This plate closes the left gear case of a sewer crawler and holds the shafts' outer bearings; 60 are needed a year. Measured from the front axle on its inner face (x rearward, y up), it meets:
32 x 9 mm wheel bearings at x 0 and 260, starting 4.5 mm out, each followed by 10 mm of 24 mm lip seals, with the wheel's hub 26 mm out in a 74 mm hollow; 19 x 5 mm idler bearings at x 65, 130 and 195, flush with the face; 4 mm dowels at (-26, -35) and (290, 34); M4 threads at x -35, 32.5, 97.5, 162.5 and 227.5, y ±33, and at (318, -12) and (311, 22); and a guard's 126.2 x 12.2 mm slot centred at (130, 15), its floor 17.3 mm out, with M4 screws from above at x 80, 130 and 180, 13 mm out.
Above the plate, the body's flange reaches 7 mm out, with its underside at y 40 and its end at x 302. There a rear block begins: its top falls from y 48 to 37 at x 340, and its bottom lies at y -40 as far as x 317, then rises to -13 at x 340. A 2 mm cord seal in the body's face runs round the five shafts at a radius of 36.9 mm.
It works in sewage, with 1 bar of gas on 0.02 m² and 240 N on a wheel bearing.

Bearing seats, a flat sealing face and tall bosses in one piece call for milling, here from 6061, anodised against grit and sewage.

The plate is 7 mm thick. That leaves 1.5 mm closed behind each idler bearing, so those three seats need no seal. At the axles, 40 mm bosses rise 25 mm from the inner face and stop 1 mm short of the hub. A shoulder with a 22 mm bore separates bearing from seals.

Gas pushes with 0.02 m² x 1 bar = 2 kN. The ten screws along the gear case share it at 200 N each, and their heads are countersunk so that nothing catches.

The front dowel has a round hole and the rear one a slot 1 mm longer than wide, so the spacing may scatter while the bearings stay in line. Two M4 jacking threads push the plate off its seal. A 126 x 12 mm rail carries the guard.

Hands meet the plate's outer edges when they lift the crawler, and sharp ones would cut them. The outer face's edges are therefore broken by 0.3 mm, and its rear end has a 4 mm chamfer. The short edges at the corners are filed to match before anodising.

The part in FreeCAD (millimetres):

```python
"""Left side plate."""

import math

import FreeCAD as App
import Part
from FreeCAD import Vector

PILOT = 0.03
EASY = 0.01
END_FLOAT = 0.15
LEAD = 0.4  # lead-in of bores and seats
EDGE_BREAK = 0.3  # on edges that a hand meets
DOWEL_SLOT = 1  # the second of two dowels stands in a slot that is so much longer than wide
CLEARANCE = {1.6: 1.8, 2: 2.4, 2.5: 2.9, 3: 3.4, 4: 4.5, 5: 5.5, 6: 6.6}
SUNK = 2.24  # ISO 10642 head, in diameters
B6002 = (15, 32, 9)
B6800 = (10, 19, 5)
WHEEL_D = 110
AXLE_Z = WHEEL_D / 2
BODY_FRONT, BODY_REAR, BODY_BOTTOM, BODY_TOP = -42, 302, 15, 103
HALF_WIDTH, FACE_Y, FLANGE_Z = 39, 32, 95
PLATE_T = HALF_WIDTH - FACE_Y
SIDE_SCREW_ROWS, SIDE_SCREW_FRONT = (22, 88), -35
TAIL_SIDE_SCREWS = [(318, 43), (311, 77)]
SIDE_DOWELS = [(-26, 20), (290, 89)]
JACK_SPOTS = [(-25, 89), (288, 21)]  # M4 threads for screws that push a side plate off
PLATE_REAR, PLATE_CHAMFER = 333, 4
BOSS_D, BOSS_Y, WHEEL_BEARING_Y = 40, 57, 36.5  # the boss reaches into the wheel, so that its bearing stands 20 from the body's
AXLE_HOLE, IDLER_RELIEF = 22, 15  # in the side plates
RAIL_LENGTH, RAIL_Y, RAIL_Z, RAIL_H = 126, 49, 70, 12  # carries the side guard
GUARD_SCREW_PITCH, GUARD_SCREW_Y, GUARD_SCREW_Z = 50, 45, 84
REAR_END, REAR_HEEL, REAR_LOW, REAR_HIGH = 340, 317, 42, 92
GEAR_M = 1
GEAR_TEETH = 65
STATIONS = [k * GEAR_M * GEAR_TEETH for k in range(5)]
AXLES = STATIONS[::4]
MIDDLE = STATIONS[2]
SHAFT_SEAL_D = 24
SHAFT_SEAL_W = 6
WIPER_W = 4

X_AXIS, Z_AXIS = Vector(1, 0, 0), Vector(0, 0, 1)
FLIP = App.Rotation(X_AXIS, 180)


def on_plate(x, z, height=0, rotation=App.Rotation()):
    """A place at x and z of the machine, height above the plate's inner face."""
    return App.Placement(Vector(x, z - AXLE_Z, height), rotation)


WAISTS = [(a + b) / 2 for a, b in zip(STATIONS, STATIONS[1:])]
SIDE_SCREW_SPOTS = [(x, z) for x in (SIDE_SCREW_FRONT, *WAISTS) for z in SIDE_SCREW_ROWS]
GUARD_SCREW_X = [MIDDLE + k * GUARD_SCREW_PITCH for k in (-1, 0, 1)]
PLATE_DOWEL = (4 + PILOT, 4.3)
PLATE_RELIEF = Vector(BODY_REAR - 1.5, FLANGE_Z - AXLE_Z + 1.5, -PLATE_T)
SIDE_DOWEL_RUN = Vector(*SIDE_DOWELS[1]) - Vector(*SIDE_DOWELS[0])
SLOT_ANGLE = math.degrees(math.atan2(SIDE_DOWEL_RUN.y, SIDE_DOWEL_RUN.x))
PLATE_SLOT = on_plate(*SIDE_DOWELS[1], 0, App.Rotation(Z_AXIS, SLOT_ANGLE) * FLIP)  # for the rear dowel, in line with the front one


def polygon_face(points):
    return Part.Face(Part.makePolygon(points + points[:1]))


def cut_round(part, places, *corners):
    """Cuts a round tool about Z, through corners (diameter, z), at each place."""
    points = [Vector(0, 0, corners[0][1])] + [Vector(d / 2, 0, z) for d, z in corners]
    if corners[-1][0]:
        points.append(Vector(0, 0, corners[-1][1]))
    tool = polygon_face(points).revolve(Vector(0, 0, 0), Z_AXIS, 360)
    return part.cut([tool.transformed(place.toMatrix()) for place in places])


def drilled(part, places, d, top, bottom):
    return cut_round(part, places, (d, top), (d, bottom))


def seat(part, places, d, depth, lead=LEAD, top=0):
    """A flat-bottomed bore with a lead-in."""
    return cut_round(part, places, (d + 2 * lead, top), (d, top - lead), (d, top - depth))


def reamed(part, places, d, depth, lead=0.3):
    """A blind dowel hole with a lead-in; the drill, 0.2 smaller, goes 0.6 on."""
    core, floor = round(d - 0.2, 1), -depth - 0.6
    return cut_round(part, places, (d + 2 * lead, 0), (d, -0.3), (d, -depth), (core, -depth), (core, floor), (0, floor - 0.3 * core))


def countersunk(part, places, m, grip):
    return cut_round(part, places, (SUNK * m, 0), (CLEARANCE[m], (CLEARANCE[m] - SUNK * m) / 2), (CLEARANCE[m], -grip))


def slotted(part, place, d, depth, lead=0.3):
    """A dowel's slot along the place's x, with a lead-in: it holds across, and lets the distance to the other dowel scatter."""
    r, half = d / 2, DOWEL_SLOT / 2
    side = [(r + lead, 0), (r, -lead), (r, -depth)]
    middle = polygon_face([Vector(-half, y, z) for y, z in side]
                          + [Vector(-half, -y, z) for y, z in reversed(side)]).extrude(Vector(DOWEL_SLOT, 0, 0))
    end = polygon_face([Vector(half, -y, z) for y, z in [(0, 0), *side, (0, -depth)]]).revolve(Vector(half, 0, 0), Z_AXIS, 180)
    other_end = end.rotated(Vector(0, 0, 0), Z_AXIS, 180)
    tool = middle.fuse([end, other_end]).removeSplitter()
    return part.cut(tool.transformed(place.toMatrix()))


def rear_profile(x):
    """Bottom and top of the rear block at x."""
    return (BODY_BOTTOM + (REAR_LOW - BODY_BOTTOM) * (x - REAR_HEEL) / (REAR_END - REAR_HEEL),
            BODY_TOP + (REAR_HIGH - BODY_TOP) * (x - BODY_REAR) / (REAR_END - BODY_REAR))


def plate_outline():
    low, high = rear_profile(PLATE_REAR)
    step, top = BODY_REAR + 0.2, FLANGE_Z - 0.1
    corners = [(BODY_FRONT, BODY_BOTTOM), (REAR_HEEL, BODY_BOTTOM), (PLATE_REAR, low), (PLATE_REAR, high), (step, rear_profile(step)[1]), (step, top), (BODY_FRONT, top)]
    return polygon_face([Vector(x, z - AXLE_Z, 0) for x, z in corners])


def make_rail():
    height = RAIL_Y - FACE_Y
    corner = Vector(MIDDLE - RAIL_LENGTH / 2, RAIL_Z - AXLE_Z - RAIL_H / 2, 0)
    box = Part.makeBox(RAIL_LENGTH, RAIL_H, height, corner)
    return box.makeFillet(4.5, [e for e in box.Edges if abs(e.CenterOfMass.z - height / 2) < 0.01])


WHEEL_SEAT_L = WHEEL_BEARING_Y - FACE_Y + B6002[2] + END_FLOAT


def make_left_plate():
    high = BOSS_Y - FACE_Y
    plate = plate_outline().extrude(Vector(0, 0, PLATE_T))
    plate = plate.makeChamfer(PLATE_CHAMFER, [e for e in plate.Edges
                                              if e.CenterOfMass.z > PLATE_T - 0.01 and e.CenterOfMass.x > PLATE_REAR - 0.01])
    # all round the outer face but at the chamfered end; the short edges at the corners are filed
    plate = plate.makeChamfer(EDGE_BREAK, [e for e in plate.Edges
                                           if e.CenterOfMass.z > PLATE_T - 0.01 and e.CenterOfMass.x < PLATE_REAR - PLATE_CHAMFER - 0.01])
    plate = plate.cut(Part.makeCylinder(3, 2 * PLATE_T, PLATE_RELIEF))  # relief for the body's corner
    bosses = [Part.makeCylinder(BOSS_D / 2, high, Vector(x, 0, 0)) for x in AXLES]
    plate = plate.fuse(bosses + [make_rail()]).removeSplitter()

    axles = [on_plate(x, AXLE_Z) for x in AXLES]
    plate = seat(plate, [on_plate(x, AXLE_Z, 0, FLIP) for x in AXLES], B6002[1] + EASY, WHEEL_SEAT_L)
    plate = seat(plate, axles, SHAFT_SEAL_D, SHAFT_SEAL_W + WIPER_W, top=high)
    plate = drilled(plate, axles, AXLE_HOLE, high, 0)
    idlers = [on_plate(x, AXLE_Z, 0, FLIP) for x in STATIONS[1:4]]
    plate = seat(plate, idlers, B6800[1] + EASY, B6800[2] + END_FLOAT)
    plate = drilled(plate, idlers, IDLER_RELIEF, 0, -B6800[2] - 0.5)
    plate = countersunk(plate, [on_plate(x, z, PLATE_T) for x, z in SIDE_SCREW_SPOTS + TAIL_SIDE_SCREWS], 4, PLATE_T)
    plate = reamed(plate, [on_plate(*SIDE_DOWELS[0], 0, FLIP)], *PLATE_DOWEL)
    plate = slotted(plate, PLATE_SLOT, *PLATE_DOWEL)
    plate = drilled(plate, [on_plate(x, z, PLATE_T) for x, z in JACK_SPOTS], 4, 0, -PLATE_T)
    guard_screw_depth = GUARD_SCREW_Z - (RAIL_Z - RAIL_H / 2)
    plate = plate.cut([Part.makeCylinder(2, guard_screw_depth, Vector(x, GUARD_SCREW_Z - AXLE_Z, GUARD_SCREW_Y - FACE_Y), Vector(0, -1, 0))
                       for x in GUARD_SCREW_X])
    return plate.removeSplitter()


result = make_left_plate()
Part.show(result)
```
